Each of 1,000 dividing heads a year needs a hand-turned work spindle that carries 500 N, 100 mm ahead of its nose, and 60 N m of cutting torque. Measured back from the housing's front face, it has an ISO 702-1 A2-3 flange face at -22, a Morse 4 socket from -33, a dial seat at -10 (92 mm register, three M5 on 108 mm), and a thrust ring and a 123 mm felt ring against it at -2. It runs in a 1:4 taper bore, 82 mm at 2, ending at 28, and a 70 mm bore to 62, then carries a thrust washer (70.1 mm bore, 3 mm thick), an M60 x 1.5 nut at 65 to 74, a wheel with an 8 mm key on a 1:5 taper, 52 mm at 75, ending at 97, an M45 x 1.5 nut to 111 and a carrier's 40 mm bore with an O-ring at 139; it ends before 165 and passes 20 mm bar.

Strength doesn't size this spindle: 500 N at 132 mm puts about 1.2 MPa into the 82 mm section behind the collar, and 60 N m, held at the wheel, puts about 5 MPa of shear into the 41 mm core inside the keyway. The neighbours' bores do. The collar is 124 mm across to cover the felt, and turning it from bar would take over 18 kg of steel for a 4 kg piece, so I forge it in C45, then turn, harden and grind it. Each ground shoulder gets a relief for the wheel, and both threads end in one.

Cone and journal are ground 0.01 mm under their bores. The journal stops at 64.5, half a millimetre short of the nut, so the nut can draw the spindle back. The wheel's taper stops at 96, so its nut pulls on the wheel and not on a shoulder. The bore is 26 mm, which passes the bar and leaves 7.5 mm under the keyway. The tail is 39.96 mm, grooved for the O-ring, and ends at 160.

The part in CadQuery (millimetres):

```python
"""Spindle, along z with its nose up. z = 0 is the housing's front face; the stations named _Y are measured back from it, so z = -y."""

from math import cos, radians, sin, tan
import cadquery as cq

BOSS_Y = 62
RUN = 0.04  # running clearance on a diameter
BEARING_FIT = 0.01
NOSE_Y, FLANGE_Y, COLLAR_Y, GAP = -33, -22, -10, 2
NOSE_D, NOSE_ANGLE, NOSE_CHAMFER = 53.975, 7.125, 1.5  # ISO 702 short taper, size 3
NOSE_RELIEF = (NOSE_D / 2, NOSE_D / 2 + 5, 1)  # inner and outer radius, depth
MORSE_D, MORSE_TAPER, BORE_D = 31.267, 0.0519, 26  # Morse 4 socket
FLANGE_D, FLANGE_CIRCLE, FLANGE_M, FLANGE_THREAD = 92, 70.6, 10, 14  # ISO 702-1 nose A2-3
COLLAR_D = 124
CONE_D, CONE_Y, CONE_TAPER, JOURNAL_D = 82, 28, 0.25, 70
SEAT_D, SEAT_TAPER = 52, 0.2  # 1:5 taper that centres and grips the index wheel
THREAD_D = 45
TAIL_D = 40
TAIL_Y = 113
END_Y = 160
RELIEF_WIDTH, RELIEF_DEPTH, THREAD_RELIEF = 2, 0.3, 3
WASHER = (70.1, 80, 3)
ADJUSTER = (60, 80, 9)
DRIVE_KEY = (20, 8, 7)
KEY_FLOOR = 20.5
TAIL_SEAL, TAIL_SEAL_Y = (36, 2.5), 139
DIAL_CIRCLE = 108
DIAL_ANGLE = 45
DIAL_M = 5
WHEEL_WIDTH = 18
WHEEL_HUB = (64, 14)
DISH = (82, 10)
CAP_M = 20
ORING_GROOVE = 3.15
BREAK = 0.4  # chamfer on the cut edges that a hand meets: drawn where it is turned, left to the chamfer mill elsewhere
TAP_DRILL = {4: 3.3, 5: 4.2, 6: 5, 8: 6.8, 10: 8.5, 12: 10.2, CAP_M: 18.5}


def polar(radius, angle):
    return radius * cos(radians(angle)), radius * sin(radians(angle))


def bolt_circle(diameter, count, start=0):
    return [polar(diameter / 2, start + 360 * k / count) for k in range(count)]


def turned(points):
    """Turned piece from its half section (radius, z)."""
    return cq.Workplane("XZ").polyline(points).close().revolve(360, (0, 0, 0), (0, 1, 0))


def drilled(d, depth, mouth=None, mouth_depth=0):
    """Blind hole down from z = 0 with the drill's point; its mouth is tapped or reamed."""
    top = [(mouth / 2, 0), (mouth / 2, -mouth_depth), (d / 2, -mouth_depth)] if mouth else [(d / 2, 0)]
    return turned([(0, 0), *top, (d / 2, -depth), (0, -depth - 0.3 * d)])


def tapped(m, depth):
    return drilled(TAP_DRILL[m], depth + 3, m, depth)


WHEEL_Y = BOSS_Y + WASHER[2]
TAPER_Y = WHEEL_Y + DISH[1]
NUT_Y = WHEEL_Y + WHEEL_WIDTH + WHEEL_HUB[1]
DRIVE_KEY_Y = (TAPER_Y + NUT_Y - 1) / 2


def bore_r(y):
    return (CONE_D - CONE_TAPER * (y - GAP)) / 2


def nose_r(y):
    return NOSE_D / 2 + (y - FLANGE_Y) * tan(radians(NOSE_ANGLE))


def cone_r(y):
    return bore_r(y) - BEARING_FIT / 2


def seat_r(y):
    return (SEAT_D - SEAT_TAPER * (y - TAPER_Y)) / 2


def morse_r(y):
    return (MORSE_D - MORSE_TAPER * (y - NOSE_Y)) / 2


JOURNAL_R, ADJUSTER_R, TAIL_R = (JOURNAL_D - BEARING_FIT) / 2, ADJUSTER[0] / 2, (TAIL_D - RUN) / 2
MORSE_Y = NOSE_Y + (MORSE_D - BORE_D) / MORSE_TAPER
STEPS = [(-GAP, cone_r(0), RELIEF_WIDTH), (CONE_Y - 1, JOURNAL_R, RELIEF_WIDTH), (WHEEL_Y - 0.5, ADJUSTER_R - 0.8, THREAD_RELIEF),
         (TAPER_Y - 0.5, seat_r(TAPER_Y + 1), RELIEF_WIDTH), (NUT_Y - 1, THREAD_D / 2 - 0.8, THREAD_RELIEF),
         (TAIL_Y, TAIL_R, RELIEF_WIDTH)]  # shoulder, radius behind it, width of its relief

shoulders = [y for y, _, _ in STEPS]
outline = [(morse_r(NOSE_Y + BREAK), NOSE_Y + BREAK), (MORSE_D / 2 + BREAK, NOSE_Y),
           (nose_r(NOSE_Y) - NOSE_CHAMFER, NOSE_Y), (nose_r(NOSE_Y + NOSE_CHAMFER), NOSE_Y + NOSE_CHAMFER),
           (NOSE_D / 2, FLANGE_Y), (FLANGE_D / 2 - 0.5, FLANGE_Y), ((FLANGE_D - RUN) / 2, FLANGE_Y + 0.5), ((FLANGE_D - RUN) / 2, COLLAR_Y),
           (COLLAR_D / 2 - BREAK, COLLAR_Y), (COLLAR_D / 2, COLLAR_Y + BREAK), (COLLAR_D / 2, -GAP - BREAK), (COLLAR_D / 2 - BREAK, -GAP),
           (cone_r(-GAP), -GAP), (cone_r(shoulders[1]), shoulders[1]), (JOURNAL_R, shoulders[1]),
           (JOURNAL_R, shoulders[2] - BREAK), (JOURNAL_R - BREAK, shoulders[2]), (ADJUSTER_R, shoulders[2]), (ADJUSTER_R, shoulders[3] - 1),
           (ADJUSTER_R - 1, shoulders[3]), *((seat_r(y), y) for y in shoulders[3:5]),
           (THREAD_D / 2, shoulders[4]), (THREAD_D / 2, TAIL_Y - 1), (THREAD_D / 2 - 1, TAIL_Y), (TAIL_R, TAIL_Y),
           (TAIL_R, END_Y - 1), (TAIL_R - 1, END_Y), (BORE_D / 2 + BREAK, END_Y), (BORE_D / 2, END_Y - BREAK), (BORE_D / 2, MORSE_Y)]

spindle = turned([(r, -y) for r, y in outline])
for y, r, width in STEPS:
    relief = cq.Workplane("XY", origin=(0, 0, -y)).circle(r + 1).circle(r - RELIEF_DEPTH).extrude(-width)
    spindle = spindle.cut(relief)

seal_groove = (
    cq.Workplane("XY", origin=(0, 0, -TAIL_SEAL_Y))
    .circle(TAIL_D / 2)
    .circle(TAIL_SEAL[0] / 2)
    .extrude(ORING_GROOVE / 2, both=True)
)
nose_relief = (
    cq.Workplane("XY", origin=(0, 0, -FLANGE_Y))
    .circle(NOSE_RELIEF[1])
    .circle(NOSE_RELIEF[0])
    .extrude(-NOSE_RELIEF[2])
)
spindle = spindle.cut(seal_groove).cut(nose_relief)

for x, y in bolt_circle(FLANGE_CIRCLE, 3, DIAL_ANGLE + 60):
    spindle = spindle.cut(tapped(FLANGE_M, FLANGE_THREAD).translate((x, y, -FLANGE_Y)))

dial_holes = (
    cq.Workplane("XY", origin=(0, 0, GAP))
    .pushPoints(bolt_circle(DIAL_CIRCLE, 3, DIAL_ANGLE))
    .circle(DIAL_M / 2)
    .extrude(-COLLAR_Y - GAP)
)
keyway = (
    cq.Workplane("XZ", origin=(0, KEY_FLOOR, -DRIVE_KEY_Y))
    .slot2D(*DRIVE_KEY[:2], angle=90)
    .extrude(-DRIVE_KEY[2])
)
spindle = spindle.cut(dial_holes).cut(keyway)

result = spindle
```
